A training drone needs a cover over its electronics, removable for service and easy to see against the sky. Heights are from the arm plane; the nose points to +y.

1. The body's rim has corners at (±168, ±33), (±133, ±64), (±114, ±128) and (±53, ±163.2) mm. The cover's edge presses on a soft seal there and stops at 28 mm.
2. Six posts with M3 threads stand at radius 158 mm, every 60° from +x, with their tops at 34 mm. The screws have 7 mm sealing washers.
3. Post positions and the cover's own size may differ by ±1.0 mm across opposite posts.
4. Under it, modules fill 140 × 84 mm at the centre, up to 49 mm high.
5. A lamp sits in the body's rear wall, just below the edge.
6. Sun, dust and knocks in transport; 1,500 a year.

The cover lives in the sun, so I choose ASA, which keeps its colour and toughness outdoors. It is moulded in its final colour and needs no paint. That colour is a bright orange with a lightfast pigment: a blue cover would be close to the sky's own colour and hard to see there.

The wall is 2.2 mm. Faceted tiers rise to 86 mm; their creases stiffen the large thin roof, and at least 5 mm stays free above the modules. The skirt leans 6 degrees, so the part leaves its mould easily.

At each post a boss 4.5 mm thick rests on the post's top, which sets the edge at 28 mm however hard the screw is driven. The screw holes are radial slots, 3.4 × 4.4 mm, in recesses 8.2 mm across. Each screw can shift 0.7 mm either way, so an opposite pair takes up ±1.4 mm, more than the ±1.0 mm of scatter. A small brow, 38 mm wide, stands over the rear lamp.

CAD program (CadQuery, mm):

```python
"""Canopy, moulded in bright orange ASA."""

from math import cos, radians, sin, tan
import cadquery as cq

DRAFT = 1
CLEAR = {3: 3.4, 4: 4.5, 5: 5.5, 6: 6.6}  # clearance holes by screw size
BODY_R = 168
BODY_QUARTER = [(BODY_R, 33), (133, 64), (114, 128), (53, 163.2)]
POST_R = 158
POST_TOP = 34
CANOPY_Z, CANOPY_WALL, CANOPY_SEAT = 28, 2.2, 38.5
CANOPY_SLOT, CANOPY_RECESS_D = 4.4, 8.2  # radial slots take up the two mouldings' shrinkage, 0.7 each way at each screw
CANOPY_DOME = (690, 0, 58)
BROW = (38, 1.6, 5)  # over the status lamp: width, overhang, height
CANOPY_TIERS = [
    ([[(71, -152), (113, -20), (90, 20)], [(58, -87), (121, -38), (124, 38), (95, 70)]], 45, 35, (420, 6, 73)),  # rear shoulders
    ([[(40, -34), (127, 30), (124, 52), (71, 152)]], 45, 35, (420, -18, 80)),  # front shoulders
    ([[(48, -180), (80, -20), (80, 45), (48, 180)]], 37, 25, (340, 3, 86)),  # spine
]


def both_sides(half):
    """An anticlockwise outline from its +x half."""
    return half + [(-x, y) for x, y in reversed(half)]


def inset(points, by):
    """An anticlockwise polygon with every side moved inward."""
    moved = []
    for a, b, c in zip(points[-1:] + points, points, points[1:] + points[:1]):
        n, m = (cq.Vector(p[1] - q[1], q[0] - p[0], 0).normalized() for p, q in ((a, b), (b, c)))
        corner = cq.Vector(*b) + (n + m) * (by / (1 + n.dot(m)))
        moved.append((corner.x, corner.y))
    return moved


def stepped(points, levels):
    """A faceted solid through levels (z, inset) of one polygon."""
    loops = [[(x, y, z) for x, y in inset(points, by)] for z, by in levels]
    sides = [(a[i - 1], a[i], b[i], b[i - 1]) for a, b in zip(loops, loops[1:]) for i in range(len(points))]
    faces = [
        cq.Face.makeFromWires(cq.Wire.makePolygon([cq.Vector(*p) for p in corners], close=True))
        for corners in (loops[0], *sides, loops[-1])
    ]
    return cq.Workplane(obj=cq.Solid.makeSolid(cq.Shell.makeShell(faces)))


OUTLINE = both_sides([(x, -y) for x, y in reversed(BODY_QUARTER)] + BODY_QUARTER)
BODY_END = BODY_QUARTER[-1][1]


def canopy_form(wall, base):
    """The canopy as a solid, less a wall's thickness, from the height base up. Inside, each roof meets its flanks and the skirt in a radius of half the wall"""
    def roofed(block, radius, y, top):
        ball = (
            cq.Workplane("XY")
            .sphere(radius - wall)
            .rotate((0, 0, 0), (0, 1, 0), 90)
            .translate((0, y, top - radius))
        )
        cap = block.intersect(ball, clean=True)
        return cap.faces("%SPHERE").edges().fillet(wall / 2) if wall else cap

    def mesa(plan, level, slope):
        block = cq.Workplane("XY", origin=(0, 0, 30)).box(400, 400, 65, centered=(True, True, False))
        for a, b in zip(plan, plan[1:] + plan[:1]):
            out = cq.Vector(b[1] - a[1], a[0] - b[0], 0).normalized() * cos(radians(slope)) + cq.Vector(0, 0, sin(radians(slope)))
            flank = cq.Plane(origin=cq.Vector(*a, level) - out * wall, normal=out)
            block = block.cut(cq.Workplane(flank).rect(2000, 2000).extrude(1000))
        return block

    skirt = stepped(OUTLINE, [(z, wall + (z - CANOPY_Z) * tan(radians(6))) for z in (base, 95)])
    form = roofed(skirt, *CANOPY_DOME)
    for halves, level, slope, sphere in CANOPY_TIERS:
        tier = mesa(both_sides(halves[0]), level, slope)
        for half in halves[1:]:
            tier = tier.union(mesa(both_sides(half), level, slope))
        form = form.union(roofed(tier.intersect(skirt, clean=True), *sphere))
    return form


def canopy_room():
    """The hollow under the canopy, round its six screw bosses."""
    boss = (
        cq.Workplane("XZ")
        .polyline([(0, POST_TOP), (4.3, POST_TOP), (5.9, CANOPY_SEAT - 1), (6.1, 46), (0, 46)])
        .close()
        .revolve(360, (0, 0, 0), (0, 1, 0))
        .val()
    )
    bosses = cq.Workplane("XY").polarArray(POST_R, 0, 360, 6).eachpoint(lambda loc: boss.moved(loc))
    return canopy_form(CANOPY_WALL, CANOPY_Z - 1).cut(bosses)


brow = (
    cq.Workplane("XY", origin=(0, -BODY_END + (5 - BROW[1]) / 2, CANOPY_Z))
    .rect(BROW[0], BROW[1] + 5)
    .extrude(BROW[2], taper=12)
)
recesses = (
    cq.Workplane("XY", origin=(0, 0, CANOPY_SEAT))
    .polarArray(POST_R, 0, 360, 6)
    .circle(CANOPY_RECESS_D / 2)
    .extrude(46 - CANOPY_SEAT, taper=-3)
)
slots = (
    cq.Workplane("XY", origin=(0, 0, POST_TOP))
    .polarArray(POST_R, 0, 360, 6)
    .slot2D(CANOPY_SLOT, CLEAR[3])
    .extrude(CANOPY_SEAT - POST_TOP, taper=-DRAFT)
)

result = canopy_form(0, CANOPY_Z).union(brow).cut(canopy_room()).cut(recesses).cut(slots)
```
